Inside a four-filament printing head's case, 55 mm wide, one part holds the filament drive together, near a 300 °C nozzle. Datum: the feed shaft where the nozzle's axis crosses it; y back, holes as (x, z). Behind, a cast plate has M3 bosses at y = 13: (0, 34) and (±12, −28.3). A 29 mm feed wheel turns between them, from y = 13.6 to 17.4. In front, a bracket closes the mechanism at y = −11. Between lie 10.2 mm drive gears, 3 mm arm pivots at (±16.5, 8) loaded with 50 N at y = 5.5 or −5.5, 2.5 mm axles at (±13.2, 28) and (±12.3, −10), a 3 mm camshaft at (0, 16) and four sensor boards on edge. A driver board hangs at y = 50 on (±21.8, 3.6) and (±21.8, 35). Leads from the nozzle must pass clear of the gears. The case's side screws end in the part at y = 17.5, z = −63, through the ears of the part fan's duct, which bears up against the part at z = −66.6. The upper filament guide is screwed on at (±15.5, 37.5). The lower one has 2 mm pegs at (±16.3, −6), and the part closes its rear filament ways and the cradles of its levers' springs. The heat sink's fan, with its top at z = −35, is screwed on at (−16.5, −63), and the filament cutter's spring bears outward on the part at x = 23.8, z = −43. Quantity: 200,000 a year.

All the pivots need one common reference, so a single 2 mm floor carries them, from y = 11 to 13. PBT with 30 % glass suits it: it stands the heat near the nozzle and takes up little water, so the spacings hold.

Behind the floor, 1.6 mm walls form a case round the feed wheel. They step inward on both sides to make grooves for the leads, which are laid in from outside and can't reach the teeth.

The arm pivots press into seats 5 mm deep, so they stand upright by themselves while the bracket goes on. The rear seat takes about 35 N of the 50 N, or 2.6 MPa over the 4.5 mm beyond its lead-in. Boards are gripped by their tabs, but plain slots of 0.96 by 3.96 mm wouldn't suit the usual ±0.1 mm on a 1 mm board: the thinnest would be 0.06 mm loose, and the thickest 0.14 mm too tight. So the slots are 1.2 by 4.2 mm, with two crush ribs on each long face that leave 0.85 mm between them. The thinnest board crushes the ribs by 0.05 mm in all, and the thickest by 0.25 mm. Axles and camshaft get a little play.

Posts reach 22 mm forward to the bracket and 37 mm back to the driver board, the latter braced by the case's walls. Two rails run down to the side screws.

The model, in FreeCAD:

```python
"""Core frame."""

import math
import FreeCAD as App
import Part
from FreeCAD import Vector

DRAFT = 0.6  # moulded walls
RIB_DRAFT = 1
WALL = 1.6  # covers
INSIDE_R = WALL / 2  # corners inside the mouldings
PILOT = 1.75  # for 2.2 mm tapping screws
M3_PASS = 3.4
GRIP = 0.02
LEAD_IN = 0.5  # chamfer at the mouth of a seat
BACK_PLATE = 20, 23
ROOM, FLOOR = 11, 2  # half the depth between core frame and bracket, and their floors
FRAME_HALF, FRAME_TOP, FRAME_BOTTOM = 26.3, 40.6, -32.5
FRAME_SCREWS = [(0, 34), (-12, -28.3), (12, -28.3)]
BRACKET_SCREWS = [(x, z) for x in (-23.3, 23.3) for z in (11, -8)]
LONG_SCREWS = [(-23.3, -29), (23.3, -29)]
CABLE_GROOVES = [(21.6, 15, 23), (24.4, 0.6, 7.6)]  # in both sides of the core frame, outside the gear case: floor, from, to
DRIVER_Y, DRIVER_SCREWS = 50, [(x, z) for x in (-21.8, 21.8) for z in (3.6, 35)]
DRIVE_MODULE = 0.3
DRIVE_TEETH = 32
DRIVE_D = DRIVE_MODULE * (DRIVE_TEETH + 2)
FILAMENT_Y = 5.5
WAY = 1.1
WAY_MERGE = -44
WAY_BEND_X, WAY_BEND_Y, WAY_SPANS = (6.4, 12), (FILAMENT_Y, 0), [(-3.6, -15.5), (-21.2, -24)]  # offset and top of each S-bend; heights over and under the lever
CAM_Z = 16
CAMSHAFT_D = 3
ARM_PIVOT = (16.5, 8)
ARM_PIN = (-14, 16)
MOTION_WHEEL = (13.2, 28)
AXLE_D, AXLE_LENGTH, PIN_PLAY = 2.5, 24, 0.08  # of motion wheels and presence levers
CHANNEL_SCREWS = [(-15.5, 37.5), (15.5, 37.5)]
PRESENCE_PIVOT = (12.3, -10)
PRESENCE_BOTTOM = WAY_SPANS[1][1]
PRESENCE_POST, PRESENCE_SPRING = (16.3, -6), (9, -22.8, -18.6)  # x, z; x, foot, top
HUB_Y = 5.95
SENSOR_BOARDS, SENSOR_TAB = [(21.8, 28.5), (18.2, -21)], (1, 4)  # inner face and height, upper and lower; thickness and width of their tabs
TAB_PLAY, TAB_GAP, TAB_RIB = 0.1, 0.85, 0.25  # play round a tab in its slot, the gap between the slot's crush ribs, and half a rib's diagonal
SINK_TOP = -33.5
FIN_PITCH = 2.4
SLIT_BOTTOM = SINK_TOP - 6 * FIN_PITCH
CUTTER_PIVOT = (19.5, 9)
CUTTER_SHOULDER = 10
CUTTER_TOP = SLIT_BOTTOM - 0.1
CUTTER_THICK = 3.4
CUTTER_LUG = CUTTER_TOP - CUTTER_THICK - 0.1 + CUTTER_SHOULDER
CUTTER_SPRING = dict(wire=0.8, radius=3.9, turns=4, pitch=0.9, legs=(9, 8))
BLOWER_AT, BLOWER_SCREW = (-21, -1.5, -47.5), (-16.5, -63)
SIDE_SCREW = 17.5, -63  # y, z
DUCT_HALF = 26.7
SKID = (23.2, 25.2, -66.6, -64.4)
SKID_PADS = (-3, 30)


def outline(corners, y, inset=0):
    """The edges of a closed outline through corners (x, z, radius), drawn in by the inset. Rounded corners are right angles."""
    points = [Vector(x, y, z) for x, z, _ in corners]
    stops = []
    for i, point in enumerate(points):
        before = (points[i - 1] - point).normalize()
        after = (points[(i + 1) % len(points)] - point).normalize()
        inward = (before + after) * (1 / before.cross(after).Length)
        corner = point + inward * inset
        if corners[i][2]:
            radius = corners[i][2] - inset
            middle = corner + inward * (radius * (1 - math.sqrt(0.5)))
            stops.append([corner + before * radius, middle, corner + after * radius])
        else:
            stops.append([corner])
    edges = []
    for i, stop in enumerate(stops):
        if len(stop) == 3:
            edges.append(Part.Arc(*stop).toShape())
        edges.append(Part.LineSegment(stop[-1], stops[(i + 1) % len(stops)][0]).toShape())
    return edges


def rect(a0, a1, b0, b1, radius=0):
    return [(a0, b0, radius), (a1, b0, radius), (a1, b1, radius), (a0, b1, radius)]


def both_sides(corners):
    return [corners, [(-x, z, radius) for x, z, radius in corners]]


def prism(corners, start, end, draft=0):
    """An outline drawn along y, narrowing from start to end by the draft."""
    near = outline(corners, start)
    far = outline(corners, end, abs(end - start) * math.tan(math.radians(draft)))
    faces = [Part.Face(Part.Wire(near)), Part.Face(Part.Wire(far))]
    for a, b in zip(near, far):
        a0, a1 = a.valueAt(a.FirstParameter), a.valueAt(a.LastParameter)
        b0, b1 = b.valueAt(b.FirstParameter), b.valueAt(b.LastParameter)
        if isinstance(a.Curve, Part.Circle):
            angle = math.degrees(a.LastParameter - a.FirstParameter)
            faces.append(Part.LineSegment(a0, b0).toShape().revolve(a.Curve.Center, a.Curve.Axis, angle))
        else:
            faces.append(Part.Face(Part.makePolygon([a0, a1, b1, b0, a0])))
    solid = Part.Solid(Part.Shell(faces))
    if solid.Volume < 0:
        solid.reverse()
    return solid


def prisms(outlines, start, end, draft=0):
    return [prism(corners, start, end, draft) for corners in outlines]


def discs(d, centres, start, end, draft=0):
    """Round pins or holes along y, narrowing from start to end by the draft."""
    length, along = abs(end - start), Vector(0, math.copysign(1, end - start), 0)
    if not draft:
        return [Part.makeCylinder(d / 2, length, Vector(x, start, z), along) for x, z in centres]
    tip = d / 2 - length * math.tan(math.radians(draft))
    return [Part.makeCone(d / 2, tip, length, Vector(x, start, z), along) for x, z in centres]


def room(side, bottom, top, radius, start, end, draft):
    """The hollow of a moulding, rounded where its walls meet its floor."""
    lean = math.radians(draft)
    x, z = side - radius, top - radius  # centre of the upper corner
    ring = radius - (start - end - INSIDE_R) * math.tan(lean) - INSIDE_R / math.cos(lean)
    point = lambda out, y: Vector(x + out, y, z)
    on_arc = lambda angle: point(ring + INSIDE_R * math.cos(angle), end + INSIDE_R - INSIDE_R * math.sin(angle))
    wall_end, middle, floor_end = on_arc(lean), on_arc((lean + math.pi / 2) / 2), point(ring, end)
    section = Part.Face(Part.Wire([
        Part.LineSegment(point(0, start), point(radius, start)).toShape(),
        Part.LineSegment(point(radius, start), wall_end).toShape(),
        Part.Arc(wall_end, middle, floor_end).toShape(),
        Part.LineSegment(floor_end, point(0, end)).toShape(),
        Part.LineSegment(point(0, end), point(0, start)).toShape(),
    ]))
    centre, axis = Vector(x, 0, z), Vector(0, -1, 0)
    wall = section.extrude(Vector(0, 0, bottom - z))
    corner = section.revolve(centre, axis, 90)
    upper = section.rotated(centre, axis, 90).extrude(Vector(-2 * x, 0, 0))
    others = [solid.mirror(Vector(0, 0, 0), Vector(1, 0, 0)) for solid in (wall, corner)]
    core = Part.makeBox(2 * x, start - end, z - bottom, Vector(-x, end, bottom))
    return core.fuse([wall, corner, upper] + others).removeSplitter()


DUCT_WALL = 1.4
DUCT_EAR = DUCT_HALF - DUCT_WALL
ARM_PINS = [(side * ARM_PIVOT[0], ARM_PIVOT[1]) for side in (-1, 1)]
PRESENCE_POSTS = [(side * PRESENCE_POST[0], PRESENCE_POST[1]) for side in (-1, 1)]
AXLES = [(side * x, z) for side in (-1, 1) for x, z in (MOTION_WHEEL, PRESENCE_PIVOT)]


def bend_radius(offset, top):
    return ((top - WAY_MERGE) ** 2 + offset ** 2) / (4 * offset)


def s_bend(offset, top, z):
    """How far a filament is from the nozzle's axis at height z, on two equal arcs."""
    length = top - WAY_MERGE
    radius = bend_radius(offset, top)
    sag = lambda run: radius - math.sqrt(radius ** 2 - run ** 2)
    return offset - sag(top - z) if top - z < length / 2 else sag(z - WAY_MERGE)


def along_bend(top, bottom):
    """A rib that follows the filament's S-bend in x, on one of its arcs."""
    shift, (offset, bend_top) = WAY - 0.1, WAY_BEND_X
    radius = bend_radius(offset, bend_top)
    if top > (bend_top + WAY_MERGE) / 2:
        x, z = offset - radius, bend_top
    else:
        x, z, shift = radius, WAY_MERGE, -shift
    rib = prism(rect(-ROOM, ROOM, bottom, top), ROOM, 3, DRAFT)
    rib = rib.common(discs(2 * radius, [(x + shift, z)], ROOM, 3, DRAFT)[0])
    return rib.cut(discs(2 * radius, [(x - shift, z)], ROOM, 3, -DRAFT)[0])


def beyond_way(shift):
    """All that lies further from the middle plane than the filaments do, by more than the shift."""
    point = lambda z: Vector(-ROOM, s_bend(*WAY_BEND_Y, z) + shift, z)
    top, turn, bottom = 0, (WAY_BEND_Y[1] + WAY_MERGE) / 2, PRESENCE_BOTTOM - 1
    edges = [Part.Arc(point(high), point((high + low) / 2), point(low)).toShape() for high, low in ((top, turn), (turn, bottom))]
    corners = [point(bottom), Vector(-ROOM, ROOM + 1, bottom), Vector(-ROOM, ROOM + 1, top), point(top)]
    edges += [Part.LineSegment(a, b).toShape() for a, b in zip(corners, corners[1:])]
    return Part.Face(Part.Wire(edges)).extrude(Vector(2 * ROOM, 0, 0))


def sensor_tabs(play):
    thick, wide = SENSOR_TAB
    return [tab for x, z in SENSOR_BOARDS for tab in both_sides(rect(x - play, x + thick + play, z - wide / 2 - play, z + wide / 2 + play))]


def floor_seats(frame):
    """What core frame and bracket both locate. The frame is drawn to grip the arms' pins at their nominal size, and the boards' tabs by crush ribs, so that they stand true when the bracket goes on."""
    pin_end = ARM_PIN[1]
    frame = frame.fuse(discs(5.4, ARM_PINS, ROOM + FLOOR, pin_end + 1.15, RIB_DRAFT))
    holes = prisms(sensor_tabs(TAB_PLAY), ROOM, ROOM + FLOOR)
    # each with a lead-in
    mouths = prisms(sensor_tabs(TAB_PLAY + LEAD_IN), ROOM, ROOM + LEAD_IN, 40)
    for d, centres, end in (
        (3 - GRIP, ARM_PINS, pin_end),
        (AXLE_D + PIN_PLAY, AXLES, AXLE_LENGTH / 2 + 0.15),
        (CAMSHAFT_D + 0.15, [(0, CAM_Z)], ROOM + FLOOR),
        (2.1, PRESENCE_POSTS, ROOM + FLOOR),
    ):
        holes += discs(d, centres, ROOM, end)
        mouths += discs(d + 2 * LEAD_IN, centres, ROOM, ROOM + LEAD_IN, 40)
    return frame.cut(holes).cut(mouths)


def tab_ribs(frame):
    """Two crush ribs on each long face of the boards' slots, for boards of 0.9 to 1.1 mm. Each is a square bar on edge, half sunk in the wall, with a ramp behind the lead-in."""
    reach, ramp = TAB_GAP / 2 + TAB_RIB, ROOM + LEAD_IN + 0.4
    centres = [(x + SENSOR_TAB[0] / 2 + way * reach, z + row) for x, z in SENSOR_BOARDS for way in (-1, 1) for row in (-1.2, 1.2)]
    ribs = [rib for x, z in centres for rib in both_sides([(x - TAB_RIB, z, 0), (x, z - TAB_RIB, 0), (x + TAB_RIB, z, 0), (x, z + TAB_RIB, 0)])]
    frame = frame.fuse(prisms(ribs, ROOM + FLOOR, ramp))
    return frame.fuse(prisms(ribs, ramp, ramp - 0.3, 25))


def floor_ribs(frame):
    """They close the lower filament ways and the cradles of the levers' springs."""
    spring_x, ledge, _ = PRESENCE_SPRING
    for top, bottom in WAY_SPANS:
        lid = s_bend(*WAY_BEND_Y, top) + WAY
        corners = [Vector(-ROOM, y, z) for y, z in ((lid + 0.6, top), (lid - 0.8, top - 2.4), (lid - 0.8, top), (lid + 0.6, top))]
        mouth = Part.Face(Part.makePolygon(corners)).extrude(Vector(2 * ROOM, 0, 0))
        rib = along_bend(top, bottom).common(beyond_way(WAY)).cut(mouth)
        frame = frame.fuse([rib, rib.mirror(Vector(0, 0, 0), Vector(1, 0, 0))])
    return frame.fuse(prisms(both_sides(rect(spring_x - 1.1, spring_x + 1.1, ledge + 0.25, ledge + CRADLE)), ROOM, HUB_Y + 1.35, DRAFT))


def cable_grooves(wall=0):
    return [groove for x, low, high in CABLE_GROOVES for groove in both_sides(rect(x - wall, FRAME_HALF + (-0.8 if wall else 1), low - wall, high + wall, 0.6))]


CRADLE = 1.8

face, back, rim = ROOM, ROOM + FLOOR, BACK_PLATE[1] - 0.4
half, posts, (screw_y, screw_z) = FRAME_HALF, BRACKET_SCREWS + LONG_SCREWS, SIDE_SCREW
rail = screw_z + 5

# gear case, running on down in two rails
frame = prism([(-half, rail, 0), (half, rail, 0), (half, FRAME_TOP, 3), (-half, FRAME_TOP, 3)], face, rim, DRAFT)
frame = frame.cut(room(half - 1.6, rail - 1, FRAME_TOP - 1.6, 1.4, rim, back, DRAFT))
frame = frame.cut(prism([(-13.2, rail - 1, 0), (23.5, rail - 1, 0), (23.5, FRAME_BOTTOM, 1), (-13.2, FRAME_BOTTOM, 1)], face, back))
frame = frame.fuse(prisms(both_sides(rect(19, DUCT_EAR - 0.5, screw_z - 2.2, screw_z + 2.2, 0.8)), back, screw_y + 3, DRAFT))
frame = frame.fuse(prisms(both_sides(rect(23.5, DUCT_EAR, screw_z - 2.4, rail + 1)), face, screw_y + 3, DRAFT))
frame = frame.fuse(prism(rect(-22, -13.2, screw_z - 2.6, rail + 1, 1), face, back))
for side in (-1, 1):
    depth = DUCT_EAR - 18.5
    tip = PILOT / 2 - depth * math.tan(math.radians(DRAFT))
    frame = frame.cut(Part.makeCone(PILOT / 2, tip, depth, Vector(side * DUCT_EAR, screw_y, screw_z), Vector(-side, 0, 0)))

# posts for bracket and driver board
frame = frame.fuse(discs(5.4, posts, face, -ROOM, DRAFT))
frame = frame.cut(discs(PILOT, posts, -ROOM, 8.5 - ROOM, DRAFT))
frame = frame.cut(discs(2.4, posts, back + INSIDE_R, 0, DRAFT))
frame = frame.fuse(discs(5.2, DRIVER_SCREWS, back, DRIVER_Y, DRAFT))
frame = frame.fuse(prisms([rect(x, math.copysign(half - 0.8, x), z - 2.4, z + 2.4) for x, z in DRIVER_SCREWS], back, rim, DRAFT))
frame = frame.cut(discs(PILOT, DRIVER_SCREWS, DRIVER_Y, DRIVER_Y - 7, DRAFT))
frame = frame.cut(discs(2.8, DRIVER_SCREWS, face, rim + 8, DRAFT))

# bosses and openings
bosses = CHANNEL_SCREWS + [BLOWER_SCREW]
frame = frame.fuse(discs(4.6, bosses, back, BACK_PLATE[0] - 0.3, RIB_DRAFT))
frame = frame.cut(discs(PILOT, bosses, face, BACK_PLATE[0] - 1.3, DRAFT))
frame = floor_seats(frame)
frame = tab_ribs(frame)
frame = floor_ribs(frame)
frame = frame.cut(discs(M3_PASS, FRAME_SCREWS, face, back))
frame = frame.cut(discs(DRIVE_D + 0.8, [(0, 0)], face, back))

# the leads are laid in from the side, and the gear case's wall steps in round them
frame = frame.fuse(prisms(cable_grooves(1.4), back, rim, DRAFT))
frame = frame.cut(prisms(cable_grooves(), rim, face, DRAFT))

# the skids are drafted both ways from the parting
for end in (SKID_PADS[0] - 2, SKID_PADS[1] + 2):
    frame = frame.fuse(prisms(both_sides(rect(*SKID)), face, end, DRAFT))

# the cutter's spring bears on this rib, and the heat sink's fan lies under the other
frame = frame.fuse(prism(rect(CUTTER_PIVOT[0] + CUTTER_SPRING["radius"] + CUTTER_SPRING["wire"] / 2 - 0.05, half - 1, CUTTER_TOP, CUTTER_LUG), face, BACK_PLATE[0] - 0.5, DRAFT))
frame = frame.fuse(prism(rect(-25.5, -16.5, BLOWER_AT[2] + 12.5, BLOWER_AT[2] + 13.9), face, 5, DRAFT))

result = frame.removeSplitter()
Part.show(result)
```
